Design the plate that carries heat from a 110 W switch chip into soldered copper fins. A card has four, so 16,000 are made a year.

All positions are from the chip's centre; air flows along y.

- Heat enters through a soft pad 34 mm square, centred on the chip.
- The main fin stack covers x = -86.4 to 65.7 and y = ±27.
- Smaller stacks, 15 mm deep, join it at front and rear. They cover x = -81.8 to -44.7, -26.6 to 26.6 and 44.7 to 58.8.
- Four screws with 4 mm shoulders pass at x = ±35.65, y = ±35. Springs 7.2 mm across press there with about 33 N each.
- The plate must slide freely on the shoulders.
- The top of the fins leaves 3.5 mm for the plate's thickness.

Heat from a 34 mm square has to reach fins 86 mm away on one side, so conduction decides the material. With about half the heat going that way, 3 mm copper loses roughly 55 × 0.07 / (2 × 390 × 0.003 × 0.085) = 19 K to the far end. Aluminium of the same thickness would lose about twice that.

The plate is laser-cut from 3 mm copper and plated with 5 µm of nickel, which takes solder. It stays flat, with no machined steps.

Its outline follows the fins: 152.7 × 54 mm under the main stack, and 141.6 × 85 mm where the small ones sit. That leaves 0.3 mm at each side of the main stack and 0.5 mm round the small ones. The corners are rounded by 1.5 mm.

Four 4.5 mm holes give the shoulders 0.25 mm of play all round, so the plate can settle flat on the chip. The springs bear on the plain copper between the small stacks.

CAD program (CadQuery, mm):

```python
"""Heat sink base. The origin is the middle of the main fin stack, on the plate's underside; the chip's centre lies at x = CHIP_OFF."""

import cadquery as cq

SIDES = (1, -1)  # right, left
CHIP_OFF = 10.35
BASE_T = 3
FIN_T = 0.3
FIN_PITCH = 2.3
FINS = 67
CORE_L = 54
WING_L = 15
WINGS = {"Wide": (26, 24), "Medium": (2, 17), "Narrow": (57, 7)}  # first fin, count
SINK_W = FIN_PITCH * (FINS - 1) + FIN_T
SINK_SCREWS = [(CHIP_OFF + 35.65 * a, 35 * b) for a in SIDES for b in SIDES]
SHOULDER_CLEAR = 4.5


def fin_x(i):
    return FIN_PITCH * i - SINK_W / 2


left, right = fin_x(WINGS["Medium"][0]) - 0.5, fin_x(sum(WINGS["Narrow"]) - 1) + FIN_T + 0.5

result = (
    cq.Workplane("XY")
    .rect(SINK_W + 0.6, CORE_L)
    .extrude(BASE_T)
    .union(
        cq.Workplane("XY")
        .center((left + right) / 2, 0)
        .rect(right - left, CORE_L + 2 * WING_L + 1)
        .extrude(BASE_T)
    )
    .edges("|Z")
    .fillet(1.5)
    .faces(">Z")
    .workplane(origin=(0, 0, 0))
    .pushPoints(SINK_SCREWS)
    .hole(SHOULDER_CLEAR)
)
```
